The body of a sewer crawler's camera head: a sealed chamber with two arms that hold a swinging lens block. Measure forward from its rear face and out from its axis.

- Back plate: enters a 76 mm bore, seals on a circle of 83 mm and is held by six M4 screws at about 50 mm radius.
- Electronics: 76 mm in diameter, 50 mm deep.
- Lens block: 66 mm wide, swings on a cross axis 129 mm forward and sweeps 60 mm radius.
- In each arm: a bearing 10 x 19 x 5 ending 43 mm out, and inside it an O-ring that turns with the 10 mm trunnion.
- Arm covers: flat joint 46 mm out, six M3 screws each, 25.5 mm above and below the axis and 7, 97 and 137 mm forward. Each closes a drive space 124 x 38 mm, from 21 to 145 mm forward; its floor is 43 mm out. Wires reach both from the chamber.
- On the left drive space's floor: the swing drive, held by five M2.5 screws and two 2.5 mm dowels. On the right one's: a 4 mm stop pin, 13.5 mm forward of the swing axis.
- A fill valve (M6), 17 mm high above its seat with its cap on, and a relief valve (M6 x 0.75).
- Gas at 0.5 bar; electronics heat to shed into air or water.

Quantity: 200 a year.

Both trunnion bearings must line up across the fork, and the chamber must hold gas. I mill the whole body from one billet of 6061, which also carries the heat out.

The barrel is 114 mm in diameter, cut flat to 92 mm across for the arm covers. A 68 mm slot makes the fork and leaves 1 mm each side of the lens block. The slot's root lies 62 mm from the swing axis, 2 mm beyond the sweep. The chamber stops 17 mm short of that root, and its thinnest side wall, behind the drive spaces, is 5 mm.

The arms are 60 mm high and taper toward their tips. Each has 9 mm of metal behind its 3 mm deep trough, enough for the 5 mm bearing seat and a smooth 10.1 mm bore for the O-ring. A chamfer leads the ring in.

Six flutes above and six below add cooling surface and keep some 10 mm of wall over the chamber. Both valves sit in recesses underneath. That keeps the relief valve out of the way of knocks, but not the fill valve: its recess is 11 mm deep, so its cap stands 6 mm out of the barrel, where a knock could break the stem and let the gas out. So a rim 7 mm high and 3 mm thick stands round that recess, 1 mm higher than the cap, and is cut back to 1.5 mm beside the relief valve. The two flutes in its way break off at the rim and go on beyond it; unbroken, they would leave the rim only 0.9 mm to stand on there. With the rim the body is 121 mm high, and the billet must allow for that. The rim is 20 mm wide inside, which takes a slim screw-on filling chuck but no fingers, so the cap is turned with long-nosed pliers.

The part in build123d (millimetres):

```python
"""Fork barrel. Forward is -y, and the rear face lies at y = -13; +x is left and +z is up."""

from functools import cache
from math import radians, tan
from build123d import *

SCREWS = {1.6: (0.35, 1.8, 3, 1.5), 2: (0.4, 2.4, 3.8, 1.5), 2.5: (0.45, 2.9, 4.5, 2), 3: (0.5, 3.4, 5.5, 2.5),
          4: (0.7, 4.5, 7, 3), 5: (0.8, 5.5, 8.5, 4), 6: (1, 6.6, 10, 5), 8: (1.25, 9, 13, 6), 10: (1.5, 11, 16, 8)}
PRESS, LIGHT_PRESS = 0.02, 0.01  # interference of bearing and pin seats, and of those of small bearings
LEAD_IN = 0.5  # chamfer on seats, spigots and shaft ends
RAMP_L, RAMP_ANGLE = 1, 30  # lead-in on edges that an O-ring passes
RAMP = RAMP_L * tan(radians(RAMP_ANGLE))
GROOVES = {1.5: (2.1, 1.15), 2: (2.8, 1.5)}  # O-ring cord: groove width and depth
VENT_D = 12
VALVE_SEAT_D = 20
BACK_Y = -2
BACK_T = 11
BARREL_R, BARREL_Y, ROOT_Y, FLAT_X, ARM_X, ARM_Z = 57, BACK_Y - BACK_T, -80, 46, 34, 30
PAN_Y, CHAMFER_Y, TIP_Y, TIP_Z = -142, -162, -206, 13
NOSE_Y, NOSE_Z = -40, 38
CHAMBER_R, CHAMBER_Y = 38, -63
FLUTES, FLUTE_W, NOTCH_Y, NOTCH_Z = ((10, 48), (20, 45), (30, 40)), 4.2, -69, 32  # each flute: x and floor
CHEEK_SCREW_Z = 25.5
CHEEK_SCREW_Y = (-20, -110, -150)
TROUGH_Y = (-34, -158)
TROUGH_Z = 19
TROUGH_X = 43
ARM_WIRE_Y = -46
PAN_BEARING = (10, 19, 5)
PAN_MOTOR_Y = PAN_Y + 15
PAN_CARRIER_T = 2.4
PAN_DOWEL = (2.5, 6)
STOP_PIN = (4, 16, 6)
STOP_R = 13.5
BACK_SCREWS = [(0, 50), (0, -50)] + [(s * 36, t * 34) for s in (1, -1) for t in (1, -1)]
CHEEK_SCREWS = [(y, s * CHEEK_SCREW_Z) for y in CHEEK_SCREW_Y for s in (1, -1)]
PAN_BRACKET_SCREWS = [(PAN_MOTOR_Y + 2.5, 1), (PAN_MOTOR_Y + 2.5, 9)]
PAN_CARRIER_SCREWS, PAN_DOWELS = [(PAN_Y + 7, 13.3), (PAN_Y - 7, 13.3), (PAN_Y - 12, -1)], [(PAN_Y, 13.3), (PAN_Y - 12, 6)]
HIGH = (Align.CENTER, Align.CENTER, Align.MAX)
CUT = Mode.SUBTRACT


def on_x(x, way, points):
    """Places on the plane at x, given as (y, z), that face along way * X."""
    return [Plane((x, y, z), x_dir=(0, 1, 0), z_dir=(way, 0, 0)).location for y, z in points]


def on_y(y, way, points):
    return [Plane((x, y, z), x_dir=(1, 0, 0), z_dir=(0, way, 0)).location for x, z in points]


def on_z(z, way, points):
    return [Plane((x, y, z), x_dir=(1, 0, 0), z_dir=(0, 0, way)).location for x, y in points]


def bore(places, d, depth, lead=0):
    with Locations(*places):
        Cylinder(d / 2, depth, align=HIGH, mode=CUT)
        if lead:
            Cone(d / 2, d / 2 + lead, lead, align=HIGH, mode=CUT)


def seal_bore(places, d, depth):
    """A bore that an O-ring enters."""
    bore(places, d, depth)
    with Locations(*places):
        Cone(d / 2, d / 2 + RAMP, RAMP_L, align=HIGH, mode=CUT)


def tapped(places, m, depth):
    """Blind threads, with the tap drill two pitches deeper."""
    bore(places, m, depth)
    bore(places, m - SCREWS[m][0], depth + 2 * SCREWS[m][0])


def reamed(places, d, depth):
    """Blind holes for pins, with the drill half a millimetre deeper."""
    bore(places, d, depth)
    bore(places, d - 0.2, depth + 0.5)


def prism(sketch, plane, start, end, mode=Mode.ADD):
    """A flat sketch, laid on the plane and extruded between two distances along its normal."""
    extrude(plane.offset(start) * sketch, amount=end - start, dir=plane.z_dir, mode=mode)


SIDE_VIEW = Plane.YZ  # (y, z), extruded along x
END_VIEW = Plane((0, 0, 0), x_dir=(1, 0, 0), z_dir=(0, -1, 0))  # (x, z), extruded along -y


def end_prism(sketch, y0, y1, mode=Mode.ADD):
    prism(sketch, END_VIEW, -max(y0, y1), -min(y0, y1), mode)


def oblong(u0, u1, v0, v1, radius=0):
    with BuildSketch() as sketch:
        with Locations(((u0 + u1) / 2, (v0 + v1) / 2)):
            if radius:
                RectangleRounded(abs(u1 - u0), abs(v1 - v0), radius)
            else:
                Rectangle(abs(u1 - u0), abs(v1 - v0))
    return sketch.sketch


def figure(*corners):
    """A closed outline. A corner (u, v, size) is chamfered if size is negative, rounded if it is positive."""
    with BuildSketch() as sketch:
        with BuildLine():
            Polyline(*[c[:2] for c in corners], close=True)
        make_face()
        for u, v, size in (c for c in corners if len(c) == 3):
            corner = sketch.vertices().sort_by_distance((u, v, 0))[0]
            if size > 0:
                fillet(corner, size)
            else:
                chamfer(corner, -size)
    return sketch.sketch


def groove(line, cord):
    """The plan of an O-ring's groove along the edge of a sketch."""
    with BuildSketch() as sketch:
        add(line)
        offset(amount=GROOVES[cord][0] / 2)
        offset(amount=-GROOVES[cord][0], mode=CUT)
    return sketch.sketch


def disc(radius):
    with BuildSketch() as sketch:
        Circle(radius)
    return sketch.sketch


def arm_outline(rear):
    return figure((rear, -ARM_Z), (rear, ARM_Z), (CHAMFER_Y, ARM_Z), (TIP_Y, TIP_Z), (TIP_Y, -TIP_Z), (CHAMFER_Y, -ARM_Z))


def trough(grow=0):
    return oblong(TROUGH_Y[0] + grow, TROUGH_Y[1] - grow, -TROUGH_Z - grow, TROUGH_Z + grow, 4.5 + grow)


def nose(s):
    """What the rounded nose takes off the barrel, above (s = 1) or below (s = -1) the arms."""
    with BuildSketch() as sketch:
        with BuildLine():
            start = Line((NOSE_Y, s * (BARREL_R + 5)), (NOSE_Y, s * BARREL_R))
            TangentArc(start @ 1, (ROOT_Y, s * NOSE_Z), tangent=(-1, 0))
            Polyline((ROOT_Y, s * NOSE_Z), (ROOT_Y, s * ARM_Z), (TIP_Y - 5, s * ARM_Z), (TIP_Y - 5, s * (BARREL_R + 5)), start @ 0)
        make_face()
    return sketch.sketch


HEAD_VALVE_Y, HEAD_VENT_Y, HEAD_VALVE_SEAT, RELIEF_X = -34, -52, 46, TROUGH_X - PAN_BEARING[2] - 0.3
GUARD_R, GUARD_Z = VALVE_SEAT_D / 2 + 3, BARREL_R + 7  # rim round the fill valve, whose cap ends 17 above its seat


@cache
def make_fork_barrel():
    with BuildPart() as fork:
        end_prism(disc(BARREL_R), BARREL_Y, ROOT_Y)
        prism(oblong(-FLAT_X, FLAT_X, 0, TIP_Y), Plane.XY, -BARREL_R, BARREL_R, Mode.INTERSECT)
        prism(arm_outline(ROOT_Y), SIDE_VIEW, -FLAT_X, FLAT_X)
        prism(oblong(-ARM_X, ARM_X, ROOT_Y, TIP_Y - 20, 6.5), Plane.XY, -BARREL_R, BARREL_R, CUT)
        for s in (1, -1):
            prism(nose(s), SIDE_VIEW, -BARREL_R, BARREL_R, CUT)
            for x, floor in [(t * x, floor) for x, floor in FLUTES for t in (1, -1)]:  # cooling flutes
                broken = s < 0 and abs(x) < GUARD_R  # by the fill valve's rim
                for rear, front in [(0, HEAD_VALVE_Y + GUARD_R), (HEAD_VALVE_Y - GUARD_R, ROOT_Y - 3)] if broken else [(0, ROOT_Y - 3)]:
                    prism(oblong(x - FLUTE_W / 2, x + FLUTE_W / 2, rear, front, 2.05), Plane.XY, s * floor, s * BARREL_R, CUT)
                prism(oblong(x - FLUTE_W / 2, x + FLUTE_W / 2, NOTCH_Y, ROOT_Y - 8, 2.05), Plane.XY, s * NOTCH_Z, s * BARREL_R, CUT)
            # Drive trough, seal groove and trunnion bore of each arm
            prism(trough(), SIDE_VIEW, s * TROUGH_X, s * FLAT_X, CUT)
            prism(groove(trough(2.2), 1.5), SIDE_VIEW, s * (FLAT_X - GROOVES[1.5][1]), s * FLAT_X, CUT)
            bore(on_x(s * TROUGH_X, s, [(PAN_Y, 0)]), PAN_BEARING[1] - LIGHT_PRESS, PAN_BEARING[2], 0.3)
            bore(on_x(s * TROUGH_X, s, [(PAN_Y, 0)]), 15, TROUGH_X - RELIEF_X)
            seal_bore(on_x(s * RELIEF_X, s, [(PAN_Y, 0)]), PAN_BEARING[0] + 0.1, RELIEF_X - ARM_X)
            bore(on_x(s * TROUGH_X, s, [(ARM_WIRE_Y, 0)]), 14, 9)
            tapped(on_x(s * FLAT_X, s, CHEEK_SCREWS), 3, 7)
        with Locations(*on_z(-GUARD_Z, -1, [(0, HEAD_VALVE_Y)])):
            Cylinder(GUARD_R, GUARD_Z - HEAD_VALVE_SEAT, align=HIGH)  # becomes the rim when the valves' recesses are bored
        prism(oblong(-6, 6, 0, BARREL_Y - 6, 2.5), Plane.XY, BARREL_R - 3, BARREL_R, CUT)  # shows which side is up
        tapped(on_x(TROUGH_X, 1, PAN_BRACKET_SCREWS + PAN_CARRIER_SCREWS), 2.5, 6.3)
        reamed(on_x(TROUGH_X, 1, PAN_DOWELS), PAN_DOWEL[0] - PRESS, PAN_DOWEL[1] - PAN_CARRIER_T)
        reamed(on_x(-TROUGH_X, -1, [(PAN_Y - STOP_R, 0)]), STOP_PIN[0] - PRESS, STOP_PIN[2])
        bore(on_y(BARREL_Y, 1, [(0, 0)]), 2 * CHAMBER_R, BARREL_Y - CHAMBER_Y, LEAD_IN)
        tapped(on_y(BARREL_Y, 1, BACK_SCREWS), 4, 8)
        for y, seat in ((HEAD_VALVE_Y, VALVE_SEAT_D), (HEAD_VENT_Y, VENT_D + 1)):  # fill valve, M6, and relief valve, M6 x 0.75
            bore(on_z(-GUARD_Z, -1, [(0, y)]), seat, GUARD_Z - HEAD_VALVE_SEAT)
            bore(on_z(-BARREL_R, -1, [(0, y)]), 6, BARREL_R - CHAMBER_R + 1)
    return fork.part


result = make_fork_barrel()
```
